Up to 15 A at 13.56 MHz must pass from a fixed copper plate to a nut on a turning shaft. Please design the spring that carries the contacts, 300 a year.

The shaft is 8 mm and passes through the middle. The nut's flat running face is 16.4 mm across and sits 2.1 mm in front of the plate. Its place can wander by 0.1 mm as the shaft floats. The contacts are bought silver-graphite rivets: 1.5 mm shank, head 0.6 mm high and 3 mm across, 5 A each. Each wants about 2 N.

The plate has M3 threads at ±21 mm across and ±6.3 mm up from the shaft's axis. The shaft swings half a turn, slowly, for years, in air up to 65 C. The part is replaced at service, from the front.

Four rivets take 3.8 A each and leave one-quarter in hand. Each sits on its own finger, so all four touch. Frame and fingers are one piece of 0.3 mm mill-hardened beryllium copper, which springs and conducts; silver plating helps the current.

The fingers are 16 mm long and 4 mm wide, two from each side, at ±6.3 mm so that they pass the shaft. The rivet holes are 13.5 mm from the root, which puts the contacts at 7.2 mm radius, inside the nut's face.

Fitted, a finger stands at 5 degrees: 1.2 mm of rise plus strip and rivet make the 2.1 mm. It is bent 6 degrees further when free, so it is pressed in 1.4 mm. At 1.4 N/mm that gives 2 N and 440 MPa at the root, against a yield of 750. A float of 0.1 mm changes the force by only 0.14 N.

The 50 × 26 mm frame takes four M3 screws.

CAD program (build123d, mm):

```python
"""Slip spring, drawn as fitted. For the free shape, to which it is bent, set angle to 11."""

from build123d import *

CLEAR = {2: 2.4, 3: 3.4, 4: 4.5, 5: 5.3}
SPRING_T, SPRING_W, SPRING_H, SPRING_SPAN = 0.3, 50, 26, 34
FINGER_L = 16
FINGER_W = 4
FINGER_OFF = 6.3
FINGER_ANGLE = 5
RIVET_AT = 13.5
RIVET_HOLE = 1.6
SPRING_HOLES = [(x, y) for x in (-21, 21) for y in (-FINGER_OFF, FINGER_OFF)]
X = Vector(1, 0, 0)
Z = Vector(0, 0, 1)
DOWN = (Align.CENTER, Align.CENTER, Align.MAX)


def at(point, axis, x_dir=None):
    return Plane(origin=point, x_dir=x_dir, z_dir=axis).location


def on_z(places, z, way=1):
    return [at((x, y, z), Z * way, X) for x, y in places]


def drilled(places, d, depth):
    with Locations(*places):
        Cylinder(d / 2, depth, align=DOWN, mode=Mode.SUBTRACT)


def fingers(angle):
    return [Rot(0, 0, turn) * Pos(-SPRING_SPAN / 2, s * FINGER_OFF) * Rot(0, -angle, 0) for turn in (0, 180) for s in (1, -1)]


angle = FINGER_ANGLE

with BuildPart() as spring:
    with BuildSketch():
        RectangleRounded(SPRING_W, SPRING_H, 2)
        Rectangle(SPRING_SPAN + 2, 2 * FINGER_OFF + FINGER_W + 2, mode=Mode.SUBTRACT)
        with Locations(*fingers(0)):
            Rectangle(1, FINGER_W, align=(Align.MAX, Align.CENTER))
    extrude(amount=SPRING_T)
    with Locations(*fingers(angle)):
        Box(FINGER_L, FINGER_W, SPRING_T, align=(Align.MIN, Align.CENTER, Align.MIN))
    drilled([finger * Pos(RIVET_AT, 0, SPRING_T) for finger in fingers(angle)], RIVET_HOLE, SPRING_T)
    drilled(on_z(SPRING_HOLES, SPRING_T), CLEAR[3], SPRING_T)

result = spring.part
```
